Two sealed batteries stand side by side on the flat steel deck of an indoor robot, and this part keeps them in place at the foot. Each is 77 mm wide, 181 mm long and 167 mm high and weighs 6.4 kg; from the point on the deck midway between them, two upright M6 tie rods stand 90 mm to each side, and nuts on these rods hold the part down, while a separate strap presses the batteries from above. Two upright frame posts, 16 mm thick, stand 89 mm to each side of the same point and 26 mm behind it. The batteries are changed from the rear, where a fitter lifts them out by hand with the strap slackened, and at the front they must not slide off when the robot brakes.

The deck carries the weight, so the tray only has to locate the batteries. It is 2 mm aluminium, laser-cut with two lips bent up, and needs no coating indoors.

The lips stand 185 mm apart inside, 4 mm more than a battery's length. The bends have an inner radius of 2 mm, so the flat floor between them is exactly 181 mm and the batteries don't ride up on the curves. The front lip is 20 mm high to hold them under braking. The rear one is only 10 mm, so that a battery lifts over it easily.

The floor is 136 mm wide, a little narrower than the pair, which saves sheet. Only two ears, 32 mm deep, reach out to the tie rods. The sides have no lips: the strap's grip holds the batteries there, and the frame posts stop them after 4 mm, before they reach the nuts on the rods.

The part in build123d (millimetres):

```python
"""Battery tray. With the strap slackened, a battery lifts over the low rear lip and out to the rear."""

from build123d import *

BATTERY = (77, 181, 167)
BATTERY_Y = 58
TIE_X = 90
SHEET_T = 2
SIDES = (1, -1)
CLEAR = {3: 3.4, 4: 4.5, 5: 5.5, 6: 6.6, 8: 9}
TIES = [(s * TIE_X, BATTERY_Y) for s in SIDES]


def outline(points):
    """A face through corners (x, y) or (x, y, radius)."""
    face = Face(Wire.make_polygon([p[:2] for p in points]))
    for x, y, *radius in points:
        if radius:
            face = face.fillet_2d(radius[0], [face.vertices().sort_by_distance((x, y, 0))[0]])
    return face if face.normal_at().Z > 0 else -face


def folded(line, thickness, radius):
    """The section of a bent sheet whose middle runs through these corners."""
    line = [Vector(*p) for p in line]
    ways = [(b - a).normalized() for a, b in zip(line, line[1:])]
    edges = {1: [], -1: []}
    for k, p in enumerate(line):
        a, b = ways[max(k - 1, 0)], ways[min(k, len(ways) - 1)]
        across, turn = Vector(-a.Y - b.Y, a.X + b.X) / (1 + a.dot(b)), a.cross(b).Z
        for side, corners in edges.items():
            q = p + across * (side * thickness / 2)
            corners.append((q.X, q.Y, radius + thickness * (side * turn < 0)) if abs(turn) > 1e-6 else (q.X, q.Y))
    return outline(edges[1] + edges[-1][::-1])


t, lip, ear_x = SHEET_T, BATTERY[1] / 2 + 1.5 * SHEET_T, TIE_X + 11
with BuildPart() as tray:
    extrude(folded([(-lip, 20), (-lip, t / 2), (lip, t / 2), (lip, 10)], t, t).moved(Plane.YZ.location), BATTERY[0] - 9, both=True)
    with BuildSketch():
        RectangleRounded(2 * ear_x, 32, 8)
    extrude(amount=t)
    with Locations([(x, 0) for x, _ in TIES]):
        Hole(CLEAR[6] / 2)

result = tray.part
```
